This part closes the rear of a robot joint's motor, holds the rotor's rear bearing and carries the driver board. Datum: the motor housing's rear face, distances to the rear.
- Housing: 57 mm outside, bored 50 mm, with three M2 threads on a 53.5 mm circle.
- Bearing: 15 x 21 x 4 mm, from -1 to 3 mm. It is already pressed on the shaft, and no press force may go through its balls.
- The coils form a ring 32 to 47 mm across, and reach 1.5 mm.
- A 24 mm encoder ring turns with the shaft, from 4.3 to 7 mm.
- Board: 59 mm across, 1.6 mm thick, its front face at 9 mm. Only ground lies along its edge, and it must shed its heat there.
- The motor's leads pass to the board 21 mm off the axis, straight opposite one of the M2 threads, in a bush for a 4 mm hole.
- Nine a year.

The bearing can't be pressed in here, so its seat is bored to 21.03 mm. The plate slides over it with retaining compound. In a seat that ends at 3 mm, as the bearing does, the shoulder meets the bearing just as the plate meets the housing, so if the lengths add up a little long, the screws press through the balls. The seat is therefore 0.1 mm deeper, and ends 3.1 mm behind the housing's face. The plate stops on the housing, compound fills the gap, and 0.9 mm of shoulder is left.

A spigot, 49.97 mm across and 1 mm long, centres the plate in the housing. At the bore's full size it has no play; the 0.03 mm lets it slip in. The web is 5 mm thick at the bearing. The coils reach into it, so a groove from 31 to 48 mm across is milled 3 mm deep, which leaves 0.5 mm all round them and a 2 mm floor. Behind the web stands a rim, 49 mm inside and 57 outside, as far back as the board. It leaves room for the encoder ring, and its face, 3.7 mm wide beside the chamfer, draws heat from the board's grounded edge into the aluminium.

Three 2.2 mm holes run through the rim, so one set of M2 screws holds board and plate. The 4 mm lead hole breaks through the groove's floor. 6061-T6 is turned from bar; it conducts well and is light.

The part in CadQuery (millimetres):

```python
"""Large end plate. The motor housing's rear face lies at z = -32, and the rear is toward -z."""

import cadquery as cq

LEAD_IN = 0.3
BOND = 0.03
STATOR, STATOR_BORE, BARREL = 50, 30, 57
BARREL_BACK = -32
PLATE_BACK = -41
REAR_SEAT = -35
THIN_BEARING = (15, 21, 4)
SEAT_LIP = 19
SEAT_GAP = 0.1  # between bearing and shoulder, so that the plate stops on the housing
SPIGOT_PLAY = 0.03
STATOR_BOTTOM = -30.5
WINDING_HEAD, HEAD_PLAY = 3, 0.5  # the coils stand out of each end of the iron, into a groove of the housing and one of the end plate
REAR_GROOVE = STATOR_BOTTOM - WINDING_HEAD - HEAD_PLAY


def make_end_plate():
    """It slides over the rear bearing, with retaining compound, so that no press force goes through the balls."""
    outside, top = THIN_BEARING[1] + BOND, REAR_SEAT + THIN_BEARING[2]
    spigot, floor = STATOR - SPIGOT_PLAY, REAR_SEAT - SEAT_GAP
    rim = BARREL - 8

    plate = (
        cq.Workplane("XZ")
        .polyline([
            (rim / 2, PLATE_BACK),
            (BARREL / 2, PLATE_BACK),
            (BARREL / 2, BARREL_BACK),
            (spigot / 2, BARREL_BACK),
            (spigot / 2, top),
            (outside / 2, top),
            (outside / 2, floor),
            (SEAT_LIP / 2, floor),
            (SEAT_LIP / 2, REAR_SEAT - 1),
            (rim / 2, REAR_SEAT - 1),
        ])
        .close()
        .revolve(360, (0, 0, 0), (0, 1, 0))
        .faces(">Z").edges().chamfer(LEAD_IN)
        .faces("<Z").edges(cq.selectors.RadiusNthSelector(-1)).chamfer(LEAD_IN)
    )

    groove = (
        cq.Workplane("XY", origin=(0, 0, REAR_GROOVE))
        .circle((STATOR - 2) / 2)
        .circle((STATOR_BORE + 1) / 2)
        .extrude(top - REAR_GROOVE)
    )
    board_bolts = (
        cq.Workplane("XY", origin=(0, 0, PLATE_BACK))
        .polarArray((BARREL - 3.5) / 2, 90, 360, 3)
        .circle(2.2 / 2)
        .extrude(BARREL_BACK - PLATE_BACK)
    )
    lead_hole = (
        cq.Workplane("XY", origin=(0, 0, top))
        .center(0, -(BARREL / 2 - 7.5))
        .circle(4 / 2)
        .extrude(-5)
    )
    return plate.cut(groove).cut(board_bolts).cut(lead_hole)


result = make_end_plate()
```
